A robotic chessboard has a wooden frame round its top. Design the front and back rail, 2,000 a year.

Requirements, from the middle of the rail's inner face at its lower edge:
- The finished frame is 540 mm square outside and 520 mm inside, and meets like rails at right angles at both corners.
- It holds an aluminium top panel, 529.4 mm square and 2.28 mm thick, whose upper face lies at 39.4 mm. Veneer then covers panel and rail together, so they must be flush.
- Two wooden blocks, 30 mm wide, carry the frame at 70 mm each side of the middle. They reach 3 mm into the inner face and up to 16 mm.
- A hand may lean on the panel with 100 N, and people lift the board by its frame.
- The outside is in full view and must match pale maple veneer. Indoor use.

The rail shows and must match the veneer, so it is solid maple, 10 mm thick, sawn to length and routed. The grain runs along it, the direction in which wood moves least beside an aluminium panel.

Mitred ends hide the end grain. A mitre glued alone is weak, so each end has a 3.2 mm slot for a 3 mm spline, 17 mm up from the lower edge. It stops there and cannot be seen from above.

The panel drops into a rebate 5 mm wide and 2.28 mm deep, which brings its face flush with the wood. It has 0.3 mm of play at the edge, and 5 mm of wood stays outside it.

The blocks sit in housings 30.2 mm wide, 3 mm deep and 16 mm high. Their upper ends bear the load from the hand directly, without relying on glue in shear. A round relief in each corner lets a square block seat after a round cutter.

CAD program (CadQuery, mm):

```python
"""Frame end."""

import cadquery as cq

BODY, HEIGHT = 540, 71
VENEER = 0.6
CARRIER_T = 2.28
CARRIER_TOP = HEIGHT - VENEER
WALL_Z, WALL_T = 31, 10
WALL_H = CARRIER_TOP - WALL_Z
WALL_IN = BODY / 2 - WALL_T
REBATE_W = 5
SPLINE_W = 7
SPLINE_H = 17
SPLINE_SLOT, SPLINE_AT = 3.175, 3.5  # slot width, and its place from the inner face
FIXING_L = 30
FIXING_TOP = 47
FIXING_AT = (70, 190)
HOUSING_DEPTH, HOUSING_PLAY = 3, 0.2  # each block is let into the frame
fixing_at = FIXING_AT[0]

side = (
    cq.Workplane("XY")
    .polyline([(-BODY / 2, -WALL_T), (BODY / 2, -WALL_T), (WALL_IN, 0), (-WALL_IN, 0)])
    .close()
    .extrude(WALL_H)
    .cut(cq.Workplane("XY", origin=(0, 0, WALL_H)).box(BODY, 2 * REBATE_W, 2 * CARRIER_T))
)

for way in (-1, 1):
    spline = (
        cq.Workplane("XY")
        .center(way * (WALL_IN + SPLINE_AT), -SPLINE_AT)
        .slot2D(SPLINE_W + SPLINE_SLOT, SPLINE_SLOT, way * 45)
        .extrude(SPLINE_H)
    )
    side = side.cut(spline)

# housing with round reliefs in its inner corners
half = (FIXING_L + HOUSING_PLAY) / 2
relief = SPLINE_SLOT / 2
housing = (
    cq.Workplane("XY")
    .moveTo(-half, HOUSING_DEPTH)
    .lineTo(-half, -HOUSING_DEPTH)
    .threePointArc((-half + relief, -HOUSING_DEPTH - relief), (-half + 2 * relief, -HOUSING_DEPTH))
    .lineTo(half - 2 * relief, -HOUSING_DEPTH)
    .threePointArc((half - relief, -HOUSING_DEPTH - relief), (half, -HOUSING_DEPTH))
    .lineTo(half, HOUSING_DEPTH)
    .close()
    .extrude(FIXING_TOP - WALL_Z)
)
for x in (-fixing_at, fixing_at):
    side = side.cut(housing.translate((x, 0, 0)))

result = side
```
